We need the lower shell of a small walking toy, 200,000 a year, clear enough to show the gears. Count from the drive shaft's axis on the centre plane, x forward and z up.

A gearbox 17.9 mm wide drops in from above. It starts at x = -17.2, its underside is at z = -13, and at x = 31.2 it swells into a motor housing that stays outside the shell. On each side, at x = 15, it has a barb 4 mm wide and 1.2 mm proud, with a square top at z = 6. The shaft runs out through both sides, with turning ears 4.2 mm across.

A deck 30 mm wide closes the shell at z = 10.5. Its hooks, 2.2 mm wide, hang at x = 22 and -29, y = ±12.2, and catch upward at z = 4.5. A slide switch lies under the deck at x = -41.8, with 2.2 mm holes 15 mm apart across the shell and 8 mm of depth below its plate. A 1 mm lead joins switch and gearbox. Motor stall reacts with 41 mN m about the shaft. The mould may have no slides.

The gearbox must drop in by hand, stay down and take the motor's reaction. I mould the shell in clear ABS with 1.3 mm walls, as a channel with a flange on top.

The gearbox's barbs snap into slots that end at z = 6 and hold it down on two ribs at x = -12 and 27. The ribs can only push up, so the barbs at x = 15 take the motor's reaction: 41 N mm makes 3.4 N over the 12 mm to the front rib, or 1.5 N over the 27 mm to the rear one, whichever way it turns. That is at most 1.7 N on each barb, which is little for 4 mm of width. The barb slots run out through the bottom, so blades of the mould form them without slides.

The shaft slots are open at the top, so the gearbox goes in with its shaft fitted. They are 6 mm wide and clear the ears by 0.9 mm. Their sides lean 3° where steel shuts on steel.

Four fins reach down to z = 4.7, which leaves the deck's hooks 0.2 mm of play. Two 2 mm pins locate the switch over its own pocket, and a gutter leads the wire from there to the gearbox.

The part in build123d (millimetres):

```python
"""Belly."""

import cmath
import functools
import math
from build123d import *

PLAY = 0.2  # play around the gearbox, the deck's hooks and the switch's pins
SLIP = 0.1  # play of seats that do not run
LEAD_IN = 0.3
DRAFT = 0.7
SHUT_OFF = 3  # taper of the faces where steel shuts on steel
ARM_Z = 13.5
MOTOR_X = 32.5
BOX_WALL, BOX_IN = 1.3, 7.65
BOX_REAR = -17.2
BOX_BOTTOM = -13
GROOVE_Z = 9.7
GROOVE_W = 1.4
GROOVE_DEPTH = 1.5
CLIP_X = 15
CLIP_Z = 6
CLIP_W = 4
DECK_REAR, DECK_NOSE, DECK_W, DECK_CORNER_R = -47.3, 54, 30, 6
DECK_T = 1.5
SKIRT_H = 3
TRAY_FRONT = 26
TRAY_WALL = 1.4
HOOKS = [(22, 12.2), (22, -12.2), (-29, 12.2), (-29, -12.2)]  # (x, y) of the faces that carry the barbs
HOOK_W = 2.2
HOOK_T = 1.3
HOOK_Z = 4.5
HOOK_CATCH = 0.6
BELLY_WALL, BELLY_STEP, SHAFT_SLOT = 1.3, 0.5, 6
REST_H, RESTS_X = 0.3, (-12, 27)  # two ribs under the gearbox
GUTTER_W = 1.6  # for the lead from switch to motor
POCKET_X, POCKET_L, POCKET_W, POCKET_BOTTOM, POCKET_TAPER = -40.8, 8.8, 12.2, -1, 4
SWITCH_X = -41.8
SWITCH_HOLES = 15
SWITCH_HOLE = 2.2
SWITCH_PITCH = 3
DECK_TOP = ARM_Z
DECK_UNDER = DECK_TOP - DECK_T
FLANGE_TOP = DECK_TOP - SKIRT_H
HOOD_X = TRAY_FRONT + TRAY_WALL
BOX_OUT = BOX_IN + BOX_WALL
BULKHEAD_X = MOTOR_X - BOX_WALL
BELLY_FRONT = BULKHEAD_X - PLAY
GROOVE_Y = BOX_OUT - GROOVE_DEPTH / 2
GUTTER = complex(BOX_REAR, GROOVE_Y), complex(POCKET_X + POCKET_L / 2 - BELLY_WALL, -SWITCH_PITCH / 2)
DOWN = (Align.CENTER, Align.CENTER, Align.MAX)


def slope(degrees):
    return math.tan(math.radians(degrees))


def heading(vector):
    return math.degrees(cmath.phase(vector))


def turned(*points):
    """A solid of revolution about Z through (radius, z) points."""
    with BuildPart() as solid:
        with BuildSketch(Plane.XZ):
            with BuildLine():
                Polyline(*points, close=True)
            make_face()
        revolve(axis=Axis.Z)
    return solid.part


def pin(d, root, tip):
    """A straight pin along Z with a lead-in at its tip."""
    lead = math.copysign(LEAD_IN, tip - root)
    return turned((0, root), (d / 2, root), (d / 2, tip - lead), (d / 2 - LEAD_IN, tip), (0, tip))


def wedge(root, tip):
    """A block between two level rectangles, each (x0, x1, y0, y1, z)."""
    with BuildPart() as solid:
        for x0, x1, y0, y1, z in (root, tip):
            with BuildSketch(Plane.XY.offset(z)):
                with Locations(((x0 + x1) / 2, (y0 + y1) / 2)):
                    Rectangle(abs(x1 - x0), abs(y1 - y0))
        loft(ruled=True)
    return solid.part


def block(x0, x1, y0, y1, root, tip, taper=DRAFT):
    """A block that narrows from z = root to z = tip; a negative taper widens it."""
    t = abs(tip - root) * slope(taper)
    return wedge((x0, x1, y0, y1, root), (x0 + t, x1 - t, y0 + t, y1 - t, tip))


def deck_outline(inset):
    with BuildSketch() as outline:
        half = DECK_W / 2 - inset
        with BuildLine():
            Polyline((HOOD_X, half), (DECK_REAR + inset, half), (DECK_REAR + inset, -half), (HOOD_X, -half))
            EllipticalCenterArc((HOOD_X, 0), DECK_NOSE - HOOD_X - inset, half, start_angle=-90, arc_size=180)
        make_face()
        fillet(outline.vertices().group_by(Axis.X)[0], DECK_CORNER_R - inset)
    return outline.sketch


def hook_places():
    """Each hook's barb points along its +X, toward the nearer end of the body."""
    return [Location((x, y, 0), 0 if x > 0 else 180) for x, y in HOOKS]


def belly_rooms(wall):
    """The gearbox channel, the switch pocket and the lead's gutter between them, grown by wall."""
    half, floor, rear = BOX_OUT + PLAY + wall, BOX_BOTTOM - REST_H - wall, BOX_REAR - REST_H - wall
    front = BELLY_FRONT if wall else MOTOR_X + 1
    rise, lean = ((FLANGE_TOP - floor) * slope(taper) for taper in (DRAFT, SHUT_OFF))
    with BuildPart() as rooms:
        add(wedge((rear, front - lean, -half, half, floor), (rear - rise, front, -half - rise, half + rise, FLANGE_TOP)))
        if wall:
            fillet(rooms.edges().group_by(Axis.Z)[0].sort_by(Axis.X)[:3], wall)
        length, width = POCKET_L / 2 + wall, POCKET_W / 2 + wall
        add(block(POCKET_X - length, POCKET_X + length, -width, width, FLANGE_TOP, POCKET_BOTTOM + BELLY_WALL - wall, POCKET_TAPER))
        way, width = GUTTER[1] - GUTTER[0], GUTTER_W / 2 + wall
        with Locations(Location((GUTTER[0].real, GUTTER[0].imag, 0), heading(way))):
            add(block(0, abs(way), -width, width, FLANGE_TOP, GROOVE_Z - GROOVE_W / 2 - wall))
    return rooms.part


def belly_skin():
    """The outside of the belly."""
    with BuildPart() as skin:
        with BuildSketch(Plane.XY.offset(FLANGE_TOP)):
            add(deck_outline(BELLY_STEP))
            with Locations((BELLY_FRONT, 0)):
                Rectangle(DECK_NOSE, 2 * DECK_W, align=(Align.MIN, Align.CENTER), mode=Mode.SUBTRACT)
        extrude(amount=BELLY_WALL, dir=(0, 0, -1))
        add(belly_rooms(BELLY_WALL))
        with Locations(*hook_places()):
            add(block(SLIP, SLIP + BELLY_WALL, -HOOK_W, HOOK_W, FLANGE_TOP, HOOK_Z + PLAY))  # fins for the deck's hooks
    return skin.part


def shaft_slot():
    half, mouth = SHAFT_SLOT / 2, SHAFT_SLOT / 2 + FLANGE_TOP * slope(SHUT_OFF)
    with BuildPart() as slot:
        with BuildSketch(Plane.XZ):
            with BuildLine():
                Polyline((-half, 0), (-mouth, FLANGE_TOP), (mouth, FLANGE_TOP), (half, 0))
                ThreePointArc((half, 0), (0, -half), (-half, 0))
            make_face()
        extrude(amount=DECK_W, both=True)
    return slot.part


def clip_slots():
    """Slots up the channel's walls; the gearbox's barbs catch under their ends"""
    bottom, half, inside = BOX_BOTTOM - REST_H - BELLY_WALL, CLIP_W / 2 + SLIP, BOX_OUT + PLAY + SLIP
    grow = (CLIP_Z - bottom) * slope(SHUT_OFF)
    return [wedge((CLIP_X - half - grow, CLIP_X + half + grow, s * (inside - grow), s * DECK_W / 2, bottom), (CLIP_X - half, CLIP_X + half, s * inside, s * DECK_W / 2, CLIP_Z)) for s in (1, -1)]


@functools.cache
def make_belly():
    """The gearbox's barbs draw it down on two ribs, and the deck's hooks then keep the walls from spreading."""
    with BuildPart() as belly:
        add(belly_skin())
        add([belly_rooms(0), shaft_slot(), *clip_slots()], mode=Mode.SUBTRACT)
        with Locations(*((x, 0, BOX_BOTTOM) for x in RESTS_X)):
            Box(2 * BELLY_WALL, BOX_OUT, REST_H, align=DOWN)
        with Locations(*hook_places()):
            with Locations((SLIP, 0, FLANGE_TOP)):
                Box(HOOK_T + HOOK_CATCH + 3 * PLAY, HOOK_W + PLAY, BELLY_WALL, align=(Align.MAX, Align.CENTER, Align.MAX), mode=Mode.SUBTRACT)
        with Locations(*((SWITCH_X, y) for y in (SWITCH_HOLES / 2, -SWITCH_HOLES / 2))):
            add(pin(SWITCH_HOLE - PLAY, FLANGE_TOP, DECK_UNDER - PLAY))
    return belly.part


result = make_belly()
```
